An underwater flash lamp tilts on a level pivot in front of a steel channel. Two of these parts carry the pivot, one at each side.

- Channel: 41 mm high, with its open side (22 mm opening) facing the lamp. Its back has slots 28 mm long and 14 mm high at 50 mm pitch, one of them on the lamp's middle plane. M10 bolts go right through.
- Lamp yoke: two arms with 144 mm between their inner faces, each with a hole for an M10 pivot bolt. A 2 mm nylon washer goes inside each arm.
- The yoke's corners swing on a 67 mm radius round the pivot and must clear everything on the channel.
- Pivot level with the channel's middle.
- Lamp 3 kg; the pivot's friction passes up to 15 N·m into the pair.
- Sea water. Four a year, preferably without left and right hands.

An angle does the job: a foot on the channel and a leg out to the pivot. I laser-cut it from 5 mm stainless 316 and bend it once.

The legs stand inside the yoke's arms, outer faces 140 mm apart, which leaves 2 mm each side for the nylon washers. The pivot is 82 mm from the channel. Foot, washer and bolt head take up 5 + 2 + 6.4 mm, so 68.6 mm remain for a swing of 67 mm.

The foot's hole lies 28 mm from the leg's outer face, or 42 mm from the lamp's middle. The slot centred at 50 mm lets a 10 mm bolt sit anywhere from 41 to 59 mm. The washer also clears the 6.5 mm bend.

Each bracket takes 7.5 N·m on edge. At the spare hole in the leg, 44 mm out, the 40 × 5 mm section sees 6 MPa. All holes lie on the centre line of the width, so one part turned over serves the other side.

The model, in build123d:

```python
"""Lamp bracket."""

from functools import cache
from build123d import *

CLEARANCE = {3: 3.4, 4: 4.5, 5: 5.5, 6: 6.6, 8: 9, 10: 11}
BRACKET_T, BRACKET_W, BRACKET_R, BRACKET_FOOT, BRACKET_BOLT, BRACKET_TIP, BRACKET_SPARE = 5, 40, 6.5, 45, 28, 30, 44
LAMP_REACH = 82
FORE = Rot(0, 90, 0)
NEAR = Rot(90, 0, 0)


def bent_strip(points, thickness, radius):
    """The section of a strip along a centre line, with bends of that inside radius."""
    with BuildSketch() as section:
        with BuildLine() as middle:
            FilletPolyline(*points, radius=radius + thickness / 2)
        trace(middle.line, line_width=thickness)
    return section.sketch


def bracket_line(reach):
    return [(BRACKET_T / 2, BRACKET_FOOT), (BRACKET_T / 2, BRACKET_T / 2), (reach + BRACKET_TIP, BRACKET_T / 2)]


def bracket(reach):
    """An angle whose foot lies on x = 0 and whose leg lies on y = 0."""
    with BuildPart() as angle:
        extrude(bent_strip(bracket_line(reach), BRACKET_T, BRACKET_R), BRACKET_W / 2, both=True)
        with Locations(Pos(0, BRACKET_BOLT) * FORE, Pos(BRACKET_SPARE, 0) * NEAR, Pos(reach, 0) * NEAR):
            Hole(CLEARANCE[10] / 2, 2 * BRACKET_T)
    return angle.part


@cache
def make_lamp_bracket():
    return bracket(LAMP_REACH)


result = make_lamp_bracket()
```
